This plate closes the front of a small channel-shaped arm and carries the fixed side of a film hinge, on which a 30 mg camera head pans.

Datum: right face of the arm's web, at mid-height; x to the left, z up.
- Arm: 2.1 mm tall. Its flanges end against the plate from x = −0.5 to 0.85.
- Web: 0.1 mm thick; a nose 0.6 mm tall passes through the plate.
- Toes on both flanges, 0.4 mm wide at x = 0.40, |z| = 0.8 to 1.05, project 0.13 mm.
- Hinge: axis upright at x = 2.45. The film is 3.2 mm tall there, bonded to the rear face, and free for 0.15 mm across the axis.
- Loads: 0.042 N along x at the axis; the head's weight acts 4.4 mm ahead of it.
- Ten a year, dry.

Two heights have to meet in one flat piece. The plate is 2.1 mm tall where it covers the arm, and steps up to 3.2 mm at x = 1.95, so the film is held over its full height. That tall grip resists the nodding of a head that hangs 4.4 mm forward.

The edge stops at x = 2.375, half the free film short of the axis. Position matters more than strength, so the two toes locate the plate: their notches are 0.5 mm wide, with 0.05 mm of play each side. The web's nose gets a loose slot, 0.3 × 0.8 mm, that fills with glue.

It is phenolic laminate, 0.13 mm thick, cut by laser. Two openings of 0.45 × 0.7 mm lie between web and hinge. The section beside them still has 1.4 × 0.13 mm, so 0.042 N gives 0.23 MPa of direct stress, and about 1 MPa with the bending from the film's place on the rear face.

CAD program (FreeCAD, mm):

```python
"""Front plate. Here x is 1.85 (WEB_X) more than from the brief's datum, and y is the brief's z. The rear face lies on z = 0, and the plate grows toward the front."""

import FreeCAD as App
import Part
from FreeCAD import Vector

SHEET = 0.1
ROD_D = 0.3  # pultruded carbon rod
PLAY = 0.05  # on each side of a toe in its notch
FIT = 0.2  # a laser-cut opening is so much larger than what is set and glued in it
POST_X = 1.7
WEB_H = 1.6
FLANGE_T = 0.25
FRAME_H = WEB_H + 2 * FLANGE_T
WEB_X = POST_X + ROD_D / 2
NOSE_H = 0.6
TOE_W, TOE_X = 0.4, 2.25  # each flange's toe clocks the front plate
PLATE_X = WEB_X - 0.5  # the plate's right edge
PAN_X = 4.3
GAP = 0.15  # free film in each flexure
LEAF_T = 0.13
HINGE_H = 3.2
STEP_X = 3.8
FRONT_WINDOWS, FRONT_WINDOW_H = ((2.6, 3.05), (3.45, 3.9)), 0.7


def between(a, b):
    """The corners of the rectangle that spans a across and b up."""
    return [(a[0], b[0]), (a[1], b[0]), (a[1], b[1]), (a[0], b[1])]


def about(size, middle=0.0):
    return (middle - size / 2, middle + size / 2)


def mirrored(*upper):
    """A closed outline from its upper half, which runs from left to right."""
    return [(u, -v) for u, v in upper] + list(reversed(upper))


def prism(outline, thickness):
    points = [Vector(x, y, 0) for x, y in outline]
    face = Part.Face(Part.makePolygon(points + points[:1]))
    return face.extrude(Vector(0, 0, thickness))


def plate(outline, thickness, windows):
    """A flat piece: outline less windows."""
    return prism(outline, thickness).cut([prism(window, thickness) for window in windows])


def web_slot():
    return between(about(SHEET + FIT, WEB_X + SHEET / 2), about(NOSE_H + FIT))


def front_outline(left, right, height):
    return mirrored((left, height / 2), (STEP_X, height / 2), (STEP_X, HINGE_H / 2), (right, HINGE_H / 2))


notches = [between(about(TOE_W + 2 * PLAY, TOE_X), about(2 * FLANGE_T, z)) for z in about(FRAME_H)]

result = plate(front_outline(PLATE_X, PAN_X - GAP / 2, FRAME_H), LEAF_T,
               windows=[web_slot(), *notches, *(between(x, about(FRONT_WINDOW_H)) for x in FRONT_WINDOWS)])
Part.show(result)
```
